Please design the link that carries a control signal between a pump's valve block and the regulator above it. The signal is mineral oil at up to 39 bar, -20 to 95 °C, with hardly any flow.

Both sides have a 10.00 mm blind bore, 10 mm deep, with a 1.2 mm lead-in at its mouth and a 5 mm oil way in its floor. Taking the lower bore's floor as zero, its mouth is at 10 mm, the upper mouth at 11 mm and the upper floor at 21 mm. The two parts don't touch each other there.

The regulator is located only by screws in clearance holes, so the bores can be a few tenths of a millimetre out of line. For service it is lifted straight off and set down again, and the link must allow that without tools. We build 1,500 pumps a year with two links in each, 3,000 in all.

A loose tube with an O-ring at each end plugs into both bores and lets the regulator lift off. It is turned from C45 bar, 20.5 mm long, which leaves 0.5 mm between the two floors.

Its ends are 9.8 mm across, so they have 0.2 mm of play. Between them the tube is waisted to 8.5 mm over 8.5 mm of length. Only the outer 6 mm at each end can then touch a bore, and the tube can lean about 2 degrees (0.2 / 6). Over the 14.5 mm between the middles of its ends, that takes up more than 0.4 mm of offset.

The grooves are 6.9 mm in diameter and 2.7 mm wide, for 7 x 2 mm O-rings. They lie 3 mm from each end, well past the lead-ins. A 4 mm bore carries the signal and leaves 1.4 mm of wall under the grooves, ample for 39 bar.

CAD program (CadQuery, mm):

```python
"""Signal tube."""

import cadquery as cq

TUBE_D = 10
TUBE_LENGTH = 20.5
PORT_RING = (7, 2)
SQUEEZED, GROOVE_WIDTH = 0.78, 1.35


def ring_groove(bore, z, ring):
    """The groove in a plug that seals in a bore."""
    half = GROOVE_WIDTH * ring[1] / 2
    return bore - 2 * SQUEEZED * ring[1], z - half, z + half


def land(d, start, end, edge=0.5):
    """A diameter with a chamfer at each end."""
    return (
        cq.Workplane("XY", origin=(0, 0, start))
        .circle(d / 2)
        .extrude(end - start)
        .faces("<Z or >Z")
        .edges()
        .chamfer(edge)
    )


TUBE_GROOVES = [ring_groove(TUBE_D, z, PORT_RING) for z in (3, TUBE_LENGTH - 3)]

bore = cq.Workplane("XY").circle(4 / 2).extrude(TUBE_LENGTH)
result = land(TUBE_D - 0.2, 0, TUBE_LENGTH).cut(bore)

for d, start, end in [*TUBE_GROOVES, (8.5, 6, TUBE_LENGTH - 6)]:
    groove = (
        cq.Workplane("XY", origin=(0, 0, start))
        .circle(TUBE_D / 2)
        .circle(d / 2)
        .extrude(end - start)
    )
    result = result.cut(groove)
```
